This part covers the upper contacts of a three-pole 690 V fuse switch and holds its arc plates; 20,000 a year. Datum: fuse centre on the mounting plate, y up, z forward; poles at x = 0 and ±82.5. It rests on the housing's rim at z = 91.5, between side walls 246 mm apart. Windows in those walls, 6.5 mm wide at y = 54.5 and z = 22.5 to 30, can hold it. The contacts begin at y = 43.5, and a sill below them ends at z = 53.8. Pole walls at x = ±41.25, 3.5 mm thick at their root and 2.1 mm at the rim, have notches 4.2 mm deep from y = 103.9 to 106.1. At x = ±33 the top cap has two lugs, which end at y = 109.9 and z = 79.5, and two ribs, which begin at y = 125.5 and z = 81; the cap must come off only after this part. Blades 6 mm thick swing through, reaching y = 75.9. Seven steel plates a pole, 27 x 46.5 x 1.2 mm, lie in front of each contact, loaded from the top end and shut in by a snap-in lid. Arc gas must go rearward. A 12 mm finger must not reach the contacts. Seal wires pass in front of the cover, whose face lies at z = 137 around two 9 mm holes at x = ±102, y = 76.5. Fitters remove the part for wiring.

I mould one piece of V0 glass-filled PA6: a 2 mm plate with three chutes on its front. A 1.6 mm apron, thinning to 1 mm at its end, hangs from its edge to the sill and closes off the contacts, except for slots about 8 mm wide for the blades. A blunt 12 mm finger stops there, just short of the contacts. The standard jointed test finger does not: its tip is a 37° wedge with an edge radius of 2 mm. Turned along a slot, which is up to 8.2 mm wide, it enters by 1.4 + (4.1 - 1.9) / tan 18.5° = 8.0 mm, and the contact begins at most 1.7 mm behind the apron's face. Narrower slots would not stop it, as even one of 6 mm, with no play for the blade, lets it in by 4.7 mm; and the fuses swing past too closely for the apron to move down.

So I ask the contacts' designer to begin them 7.5 mm higher, at y = 51 instead of 43.5. That is at least 8.9 mm behind the apron's face, 0.9 mm beyond the finger's reach. Their fixing ears and their seats in the housing must make room. This part suits them there as it is: its slots run to y = 82 and the arc plates to y = 91. Until the contacts are moved, the guard misses the finger need while the cover is open; only the shut cover keeps fingers out. A warning on the plate would not cure that. The test finger must also be tried in the slots, turned every way; if it still touches, the contacts must begin higher yet. Until it stops short, the supply must be off before anyone reaches in.

Each chute has a groove for every plate, at 3 mm pitch. The grooves taper over their whole length, so plates slide in easily and end up tight. The chute is open at the rear, and its top end has a mouth for the lid, with a small window in front for a barb.

Two latch legs, about 62 mm long, reach the housing's windows. Their length keeps the bending strain low, and a fitter presses them in from the side to pull the guard off. Two posts rise to z = 140.5 with a 2 mm eye at z = 138, where a seal wire clears the cover. Slides in the mould form eyes, barbs and chutes.

The model, in FreeCAD:

```python
"""Upper guard."""

from math import radians, tan

import FreeCAD as App
import Part
from FreeCAD import Vector

DRAFT = 0.6
PLAY = 0.2
SIDE_PLAY = 0.3
SLOPE = tan(radians(DRAFT))
PITCH = 82.5
POLES = (-PITCH, 0, PITCH)
DIVIDE = PITCH / 2
HALF, END, RIM = 125, 128.5, 91.5
SIDE_T, FLOOR_T, RIB_T = 2, 2.5, 2
INSIDE = HALF - SIDE_T
PLINTH = 20
FLOOR = PLINTH + FLOOR_T
SEAM_END = 125.5
LATCH_Y = 54.5
LATCH_Z = 30
DIVIDE_T = 3.5
KEY_Y = 104
KEY_H = 4
FORK_X = 118
POCKET_X = FORK_X - 0.6
JAW_Y = 42  # sets out the apron; keep it when the contacts move up to y = 51
JAW_SHIFT = 1.5  # all jaws stand so much higher than the fuse, whose upper rear corner rises as it swings
GUARD_T = 2
UPPER_GUARD_END = 145
APRON_T, APRON_Z, HOOD_Z, APRON_RIB_X, APRON_RIB_L = 1.6, 54, 83, 32, 7
APRON_Y = JAW_Y - PLAY / 2 - APRON_T
UPPER_APRON = (APRON_Y + JAW_SHIFT, 0.2)
GUARD_TOP, GUARD_HALF = RIM + GUARD_T, INSIDE - PLAY / 2
SEAL_X, SEAL_Y, SEAL_TOP, SEAL_EYE_Z, SEAL_EYE_D = 102, 76, 140.5, 138, 2
SLOT_W = 8
SLOT_END = 82
LAP = 8
LEG_T, LEG_W, LEG_BARB, KNEE_Z, CLICK_T, CLICK_W, CLICK_BEAD = 3.2, 7.4, 1.2, 60, 1.4, 6, 1
CHUTE_HALF, CHUTE_IN, CHUTE_MOUTH, CHUTE_END, CHUTE_TOP, FLUE_HALF = 16.5, 12.2, 14.2, 103.5, 116.5, 11.3
ARC_T = 1.2
ARC_W = 27
ARC_L = 46.5
ARC_Y = 44.5
ARC_LEVELS = [GUARD_TOP + 0.7 + 3 * i for i in range(7)]
LID_Y = CHUTE_END - 2
LID_Z = (RIM + CHUTE_TOP) / 2
LID_T = 2.5
LID_BARB_W = 6
HOOK_NOSE = 4
TIE_X = 33
TIE_Z = 77
TIE_Y = 110
LEDGE_Z, CLICK_Z = TIE_Z + HOOK_NOSE, TIE_Z + 0.5
COVER_T = 2.5
FRONT = 133.5
SKIRT_Y = 48


def prism(points, direction):
    """A polygon, extruded."""
    return Part.Face(Part.makePolygon(points + points[:1])).extrude(direction)


def drafted(x0, x1, y0, y1, root, tip):
    """A rib or pocket that has these edges at the height root and narrows by the draft toward tip."""
    inset = abs(tip - root) * SLOPE
    low, high = (0, inset) if tip > root else (inset, 0)
    # A wedge narrows along its y, which is then turned up to z
    wedge = Part.makeWedge(x0 + low, min(root, tip), -y1 + low, -y1 + high, x0 + high,
                           x1 - low, max(root, tip), -y0 - low, -y0 - high, x1 - high)
    return wedge.rotated(Vector(0, 0, 0), Vector(1, 0, 0), 90)


def each_pole(shape):
    return [shape.translated(Vector(x, 0, 0)) for x in POLES]


def fuse_bay(start, lean):
    """The room below the guard's lower edge, which the fuses swing past."""
    outline = [(0, HOOD_Z), (start, HOOD_Z), (start + lean, GUARD_TOP), (0, GUARD_TOP)]
    return prism([Vector(-HALF, y, z) for y, z in outline], Vector(2 * HALF, 0, 0))


def click_leg():
    """The leg at a guard's far end; its bead, ramped both ways, clicks behind a rib of the cap and pulls out again."""
    face = SEAM_END - PLAY
    outline = [(face, RIM), (face - CLICK_T, RIM), (face - CLICK_T + PLAY, CLICK_Z), (face - PLAY, CLICK_Z),
               (face + CLICK_BEAD, LEDGE_Z - 1.5), (face + CLICK_BEAD, LEDGE_Z - 1.1), (face, LEDGE_Z + PLAY)]
    leg = prism([Vector(0, y, z) for y, z in outline], Vector(DIVIDE, 0, 0))
    return leg.common(drafted(TIE_X - CLICK_W / 2, TIE_X + CLICK_W / 2, 0, END, RIM, TIE_Z))


def guard(start, lean, end):
    """The guard's plate, apron, legs and ribs. For wiring, the two latches are pressed in through the base's sides and the guard pulls off forward."""
    inner, outer, catch = POCKET_X - LEG_T, INSIDE - 0.7, LATCH_Z - PLAY
    back, thinner, lap = start + APRON_T, (HOOD_Z - APRON_Z) * SLOPE, (DIVIDE_T + PLAY) / 2

    # Latch leg, cranked outward to the window in the side wall
    outline = [(POCKET_X, RIM), (inner, RIM), (inner + 0.3, KNEE_Z - 1.5), (outer - 2.7, KNEE_Z - 6.5), (outer - 2.3, FLOOR + 0.5),
               (outer - 0.5, FLOOR + 0.5), (outer + LEG_BARB, catch - 1.5), (outer + LEG_BARB, catch), (outer, catch),
               (outer, KNEE_Z - 5), (POCKET_X, KNEE_Z)]
    leg = prism([Vector(x, LATCH_Y - LEG_W, z) for x, z in outline], Vector(0, 2 * LEG_W, 0))
    leg = leg.common(drafted(0, END, LATCH_Y - LEG_W / 2, LATCH_Y + LEG_W / 2, RIM, FLOOR))
    plate = Part.makeBox(POCKET_X, end - start, GUARD_T, Vector(0, start, RIM))

    # Ribbed apron down to the base's sill, slotted for the blades
    outline = [(start, GUARD_TOP), (start, HOOD_Z), (start + thinner, APRON_Z), (back - thinner, APRON_Z), (back, HOOD_Z),
               (back + lean, GUARD_TOP)]
    apron = prism([Vector(0, y, z) for y, z in outline], Vector(PITCH + APRON_RIB_X, 0, 0))
    ribs = [drafted(x - RIB_T / 2, x + RIB_T / 2, start - (RIM - HOOD_Z) * SLOPE, start + APRON_RIB_L, RIM, APRON_Z)
            for x in (APRON_RIB_X, PITCH - APRON_RIB_X, PITCH + APRON_RIB_X)]
    half = plate.multiFuse([leg, apron] + ribs)
    half = half.cut(each_pole(drafted(-(SLOT_W + PLAY) / 2, (SLOT_W + PLAY) / 2, 0, SLOT_END, APRON_Z, RIM)))

    # Two ribs lap the pole wall, and a key between them lies in its notch
    half = half.fuse(drafted(DIVIDE - lap - 1.2, DIVIDE + lap + 1.2, start + 0.5, SEAM_END - PLAY, RIM, RIM - LAP))
    half = half.cut(drafted(DIVIDE - lap, DIVIDE + lap, 0, END, APRON_Z, RIM))
    key = drafted(DIVIDE - lap, DIVIDE + lap, KEY_Y, KEY_Y + RIB_T, RIM, RIM - KEY_H)

    # A rib drops behind the lug of the cap's tie, so that the cap comes off only after the guard
    tie_rib = drafted(TIE_X - RIB_T / 2, TIE_X + RIB_T / 2, TIE_Y, TIE_Y + LAP, RIM, TIE_Z + SIDE_PLAY)
    half = half.multiFuse([key, tie_rib, click_leg()])
    half = half.cut(fuse_bay(start, lean))
    return half.fuse(half.mirror(Vector(0, 0, 0), Vector(1, 0, 0))).removeSplitter()


def chute_rooms():
    """The insides of the three arc chutes: a mouth for the lid, and a tapered groove for the whole length of each plate."""
    head, flare = ARC_Y + ARC_L, ARC_L * SLOPE
    # Drawn upright, then laid down so that the height runs along y
    room = drafted(-CHUTE_IN, CHUTE_IN, GUARD_T - CHUTE_TOP, -GUARD_TOP, CHUTE_END, ARC_Y)
    mouth = drafted(-CHUTE_MOUTH, CHUTE_MOUTH, GUARD_T - CHUTE_TOP, -GUARD_TOP, CHUTE_END, head)
    grooves = [drafted(-ARC_W / 2 - flare, ARC_W / 2 + flare, -z - ARC_T - flare, flare - z, head, ARC_Y)
               for z in ARC_LEVELS]
    room = room.multiFuse([mouth] + grooves)
    return each_pole(room.rotated(Vector(0, 0, 0), Vector(1, 0, 0), -90))


def flues():
    """Each chute is open at the rear: to its jaw, and beyond the plates to its own pole's channel, which vents through the top cap."""
    return each_pole(drafted(-FLUE_HALF, FLUE_HALF, ARC_Y, LID_Y + PLAY / 2, RIM, GUARD_TOP + 1))


part = guard(*UPPER_APRON, UPPER_GUARD_END)
plate = Part.makeBox(2 * GUARD_HALF, UPPER_GUARD_END - SKIRT_Y - 2, GUARD_T, Vector(-GUARD_HALF, SKIRT_Y + 2, RIM))

# Posts with an eye for a seal wire; a web braces each on its chute
post = drafted(-2, 2, -3.3, 3.3, GUARD_TOP, SEAL_TOP)
top_edges = [e for e in post.Edges
             if e.CenterOfMass.z > SEAL_TOP - 0.01 and e.BoundBox.XLength > e.BoundBox.YLength]
post = post.makeFillet(2, top_edges)
post = post.fuse(drafted(-6, 6, -1.5, 1.5, GUARD_TOP, FRONT - COVER_T))
post = post.cut(Part.makeCylinder(SEAL_EYE_D / 2, 4, Vector(-2, 0, SEAL_EYE_Z), Vector(1, 0, 0)))
posts = [post.translated(Vector(x, SEAL_Y, 0)) for x in (-SEAL_X, SEAL_X)]

# Chutes, each with a blade slot and a window for its lid's barb
chutes = each_pole(drafted(-CHUTE_HALF, CHUTE_HALF, sum(UPPER_APRON), CHUTE_END, GUARD_TOP, CHUTE_TOP))
part = part.multiFuse([plate] + posts + chutes).removeSplitter()
part = part.cut(each_pole(drafted(-SLOT_W / 2, SLOT_W / 2, 0, SLOT_END, CHUTE_TOP, RIM)))
part = part.cut(each_pole(drafted(-LID_BARB_W / 2 - 0.5, LID_BARB_W / 2 + 0.5, LID_Y - LID_T, LID_Y + PLAY / 2, CHUTE_TOP, LID_Z)))
part = part.cut(chute_rooms())
part = part.cut(flues())

result = part.removeSplitter()
Part.show(result)
```
